- Covers a robot vacuum's left wheel bay, keeps the wheel's arm in its seat and anchors its spring. 300,000 a year.
- Datum: x outboard from the robot's middle, y rearward from the axle, z from the floor.
- Bay: x 103.4 to 149.8, y −70.5 to 38, rim at z 30. Screw bosses, same height: (112, 45.5), (140, 45.5), (157.3, −42).
- Tyre: 70 × 18, centre (117.5, 0, 35).
- Arm: 4 mm pivot pin at y −64, z 22, in seats open upward. Its stop pad (x 144, y 0, z 53.5) pushes up with about 4 N. It may drop 25 degrees.
- The arm's horn, 4 thick and 6.4 wide, rises at (143.3, −66.5) to a 12 N spring at z 67, which needs an anchor at y 20.
- Lift switch: lies at z 60, holes 2.3 at (128.3, −42.5) and (134.8, −42.5). A 2.8 mm peg on the horn trips it; with the arm up, the peg lies at y −67.9, z 64.3, and reaches inboard to x 134.3.
- Leads pass rearward at x 133 to 138. The wheel motor's own lead, 2.2 thick, comes inboard at y −40, z 67.5, and must drop into the bay to the motor at (106.5, −53, 52).
- Shell above: z 70.4; 73.5 over the tyre.

One PC-ABS moulding does all of this, screwed down from above.

The roof lies at z = 60, where the switch wants its seat, and the walls are 2.3 mm thick. Only the tyre needs more height. A hump clears it by 1.3 mm and tops out at 73.1 mm, under the shell.

Two keepers reach down to z = 24.1, just 0.1 mm over the pivot pin, so the arm can't climb out of its open seats. A rib under the roof ends at 53.5 mm and takes the arm's upward push. The horn passes through a slot whose rear end, at y = −45.3, stops the drop at 25 degrees.

The spring's post is 4 × 4.4 mm. With 12 N pulling 7 mm above the roof, its root sees 84 / 12.9 = 6.5 MPa, low enough for a lasting load.

A fence at x = 138.8 parts the leads from the moving spring, and two fingers keep them down. Openings under the fingers let the mould form them without slides.

CAD program (build123d, mm):

```python
"""Left hood."""

from functools import cache
from math import acos, atan2, cos, degrees, dist, radians, sin, tan
from build123d import *

def polar(radius, angle, centre=(0, 0)):
    return centre[0] + radius * cos(radians(angle)), centre[1] + radius * sin(radians(angle))


def pairs(*spots):
    """Each spot and its mirror image on the other side."""
    return [(side * x, y) for x, y in spots for side in SIDES]


SIDES = (1, -1)  # left, right
THIN = 1.8
RIB = 1.2
DRAFT, PLAIN_WALL = 0.6, 3  # degrees; walls up to 3 high go without
SHUT = 3.5  # degrees; the draft of edges along which a mould's halves shut on each other
COVE = 1.2
LEAD_IN = 0.4
PLAY = 0.2
CLEAR = 3.2
SMALL_CLEAR = 2.5
DECK = 70.4
RIM_TOP = 75.2
SWITCH_H = 6.5
SWITCH_HOLES = 6.5
TRACK = 235
TYRE_R = 35
TYRE_W = 18
ARM_X = 127.5
ARM_DEPTH = 17.8
ARM_DROP = 25
PIVOT, PIVOT_D, HORN, HORN_R, HORN_T, ARM_STOP = (-64, -13), 4, (-66.5, 32), 3.2, 4, 18.5
BAY_X0, BAY_X1, BAY_Y0, BAY_Y1 = 103.4, 149.8, -70.5, 38  # the wheel's opening
HOOD, HOOD_TOP, HOOD_WALL = 30, 60, 2.3
HOOD_SCREWS = [(112, 45.5), (140, 45.5), (157.3, -42)]
SPRING_X, SPRING_Z, SPRING_POST_Y = ARM_X + ARM_DEPTH - HORN_T / 2, TYRE_R + HORN[1], 20
DROP_SWITCH, DROP_PEG, DROP_PEG_D, DROP_PEG_L = (131.5, -47, HOOD_TOP), (-67.9, 29.3), 2.8, 7  # a peg on the horn trips the switch at 26 of the wheel's 28 of drop
FENCE_X, FENCE_Y, LEAD_FORK, WHEEL_LEAD_D = 138.8, -28, (117, -40, 67.5), 2.2
FINGERS_Y, FINGER_W, FINGER_L, FINGER_Z = (-22, 20), 4, 5.6, 68.8  # they keep the cables down behind the fence


def outline(*corners):
    """A polygon; a corner's third number is its radius."""
    with BuildSketch(mode=Mode.PRIVATE) as sketch:
        Polygon(*[corner[:2] for corner in corners], align=None)
        for x, y, radius in (corner for corner in corners if len(corner) > 2 and corner[2]):
            fillet(sketch.vertices().sort_by_distance((x, y, 0))[0], radius)
    return sketch.sketch


def rect(x0, x1, y0, y1, radius=0):
    return outline((x0, y0, radius), (x1, y0, radius), (x1, y1, radius), (x0, y1, radius))


def tiles(spots, width, length, radius=0):
    with BuildSketch(mode=Mode.PRIVATE) as sketch:
        with Locations(*spots):
            RectangleRounded(width, length, radius) if radius else Rectangle(width, length)
    return sketch.sketch


def discs(spots, diameter, bore=0):
    with BuildSketch(mode=Mode.PRIVATE) as sketch:
        with Locations(*spots):
            Circle(diameter / 2)
            if bore:
                Circle(bore / 2, mode=Mode.SUBTRACT)
    return sketch.sketch


def hull(circles, more=0):
    """The outline that a belt takes round circles, each (centre, radius)."""
    circles, tangents = [(c, r + more) for c, r in circles], []
    for (a, ra), (b, rb) in ((p, q) for p in circles for q in circles if p is not q):
        normal = degrees(atan2(b[1] - a[1], b[0] - a[0]) - acos((ra - rb) / dist(a, b))) % 360
        out = polar(1, normal)
        if all((c[0] - a[0]) * out[0] + (c[1] - a[1]) * out[1] + r <= ra + 1e-6 for c, r in circles):
            tangents.append((normal, polar(ra, normal, a), b, rb))
    tangents.sort()
    with BuildSketch(mode=Mode.PRIVATE) as sketch:
        with BuildLine():
            for (normal, start, centre, radius), following in zip(tangents, tangents[1:] + tangents[:1]):
                Line(start, polar(radius, normal, centre))
                CenterArc(centre, radius, normal, (following[0] - normal) % 360)
        make_face()
    return sketch.sketch


def bar(a, b, width):
    return hull([(a, width / 2), (b, width / 2)])


def prisms(sketch, z0, z1, draft=None, edge=0):
    """A sketch's faces, extruded from z0 to z1. They narrow on the way by the draft, and end in an edge of that radius."""
    draft = DRAFT * (abs(z1 - z0) > PLAIN_WALL + 1e-6) if draft is None else draft
    solids = [Solid.extrude(Pos(0, 0, z0) * face, (0, 0, z1 - z0)) for face in sketch.faces()]
    if draft:
        neutral = Plane((0, 0, z0), z_dir=(0, 0, z1 - z0))
        solids = [solid.draft([face for face in solid.faces() if abs(face.normal_at().Z) < 0.5], neutral, draft) for solid in solids]
    return [solid.fillet(edge, solid.edges().filter_by_position(Axis.Z, z1 - 0.01, z1 + 0.01)) for solid in solids] if edge else solids


def pad(sketch, z0, z1, draft=None, mode=Mode.ADD, plane=Plane.XY, edge=0):
    add([plane.location * solid for solid in prisms(sketch, z0, z1, draft, edge)], mode=mode)


def pocket(sketch, z0, z1, draft=None, plane=Plane.XY, edge=0):
    pad(sketch, z0, z1, draft, Mode.SUBTRACT, plane, edge)


def turned(*corners, at=((0, 0),), mode=Mode.ADD):
    """Revolves a profile of (radius, z) about an upright axis through each spot."""
    solid = Solid.revolve((Plane.XZ * outline(*corners)).face(), 360, Axis.Z)
    add([Pos(*spot) * solid for spot in at], mode=mode)


def holes(spots, diameter, mouth, end, lead_in=LEAD_IN):
    """Straight holes with a lead-in at the mouth."""
    way, radius = (1 if end > mouth else -1), diameter / 2
    entry = [(radius + lead_in, mouth), (radius, mouth + way * lead_in)] if lead_in else [(radius, mouth)]
    turned((0, mouth), *entry, (radius, end), (0, end), at=spots, mode=Mode.SUBTRACT)


def shifted(spots, by):
    return [(x + by[0], y + by[1]) for x, y in spots]


def wheel_opening(more=0):
    return rect(BAY_X0 - more, BAY_X1 + more, BAY_Y0 - more, BAY_Y1 + more, 4 + more)


def tyre_hump(more=0):
    with BuildPart(mode=Mode.PRIVATE) as hump:
        pad(discs([(0, TYRE_R)], 2 * (TYRE_R + 1.3 + more)), BAY_X0, BAY_X1, 0, plane=Plane.YZ)
        pad(tiles([(TRACK / 2, 0)], TYRE_W + 3 + 2 * more, 100), HOOD_TOP - HOOD_WALL - 1 + more, RIM_TOP, mode=Mode.INTERSECT)
        fillet(hump.edges().filter_by(GeomType.ELLIPSE), THIN / 2 + more)
    return hump.part


def finger_plan():
    """The fingers that reach inboard from the fence."""
    return Sketch() + [rect(FENCE_X - FINGER_L, FENCE_X - RIB / 2 + 0.1, y - FINGER_W / 2, y + FINGER_W / 2) for y in FINGERS_Y]


def finger_windows():
    """The wedges of room under the fingers, through which the mould forms them."""
    roof = HOOD_TOP - HOOD_WALL
    with BuildPart(mode=Mode.PRIVATE) as windows:
        pad(tiles([(FENCE_X, y) for y in FINGERS_Y], 2 * (FINGER_L + PLAY), FINGER_W + 2 * PLAY), FINGER_Z, roof, -SHUT)
        pad(rect(BAY_X0, FENCE_X - RIB / 2 + 0.1, BAY_Y0, BAY_Y1), FINGER_Z, roof, -DRAFT, Mode.INTERSECT)
    return windows.part


@cache
def make_left_hood():
    roof, pivot_z = HOOD_TOP - HOOD_WALL, TYRE_R + PIVOT[1]
    lean = atan2(HORN[1] - PIVOT[1], HORN[0] - PIVOT[0]) - radians(ARM_DROP)
    stop = PIVOT[0] + HORN_R / sin(lean) + (HOOD_TOP - pivot_z) / tan(lean)  # the horn meets the end of its slot
    x, y, z = DROP_SWITCH
    with BuildPart() as hood:
        pad(wheel_opening(HOOD_WALL + 0.1), HOOD, HOOD_TOP)
        fillet(hood.faces().sort_by(Axis.Z)[-1].edges(), 2.5)
        add(tyre_hump(THIN))
        pad(bar(HOOD_SCREWS[0], shifted(HOOD_SCREWS, (0, -10))[0], 7.4) + bar(HOOD_SCREWS[1], shifted(HOOD_SCREWS, (0, -10))[1], 7.4) + bar(HOOD_SCREWS[2], shifted(HOOD_SCREWS, (-10, 0))[2], 7.4), HOOD, HOOD + 2.5)
        pocket(wheel_opening(0.1), HOOD, roof, edge=COVE)
        add(tyre_hump(), mode=Mode.SUBTRACT)
        holes(HOOD_SCREWS, CLEAR, HOOD + 2.5, HOOD, 0)
        # Keepers on the pivot pin, and the arm's upper stop
        pad(tiles([(BAY_X0 - 1.1, PIVOT[0]), (BAY_X1 + 1.1, PIVOT[0])], 1.9, PIVOT_D), HOOD, pivot_z + (PIVOT_D + PLAY) / 2)
        pad(rect(SPRING_X - 5, SPRING_X + 4, -1.2, 1.2), roof + 1, TYRE_R + ARM_STOP)
        # The spring's post, and the horn's slot
        pad(rect(SPRING_X - 2, SPRING_X + 2, SPRING_POST_Y, SPRING_POST_Y + 4.4, 1), SPRING_Z + PLAIN_WALL, HOOD_TOP - 1, -DRAFT)
        pocket(rect(SPRING_X - HORN_T / 2 - 0.8, SPRING_X + HORN_T / 2 + 0.8, BAY_Y0 + 0.4, stop), roof - COVE, HOOD_TOP, 0)
        pocket(rect(SPRING_X - HORN_T / 2 - DROP_PEG_L - 0.6, SPRING_X, BAY_Y0 + 0.4, DROP_PEG[0] + DROP_PEG_D), roof - COVE, HOOD_TOP, 0)  # the peg passes here in assembly
        # A fence between the cables and the spring, with fingers over them; a fork that holds the motor's lead, pegs for the drop switch, and the lead's slot
        pad(rect(FENCE_X - RIB / 2, FENCE_X + RIB / 2, FENCE_Y, SPRING_POST_Y + 4), DECK - PLAY, HOOD_TOP - 1, -DRAFT)
        pad(finger_plan(), FINGER_Z, DECK - PLAY)
        add(finger_windows(), mode=Mode.SUBTRACT)
        pad(tiles([(LEAD_FORK[0], LEAD_FORK[1] + way * (WHEEL_LEAD_D + THIN) / 2) for way in SIDES], 2.4, THIN - 0.1), LEAD_FORK[2] + 2, HOOD_TOP - 1, -DRAFT)
        pad(discs(shifted(pairs((SWITCH_HOLES / 2, SWITCH_H - 2)), (x, y)), SMALL_CLEAR - 0.3), z, z + PLAIN_WALL)
        pocket(rect(BAY_X0 + 1, BAY_X0 + 10, -58, -34, 2), roof - COVE, HOOD_TOP, 0)
    return hood.part


result = make_left_hood()
```
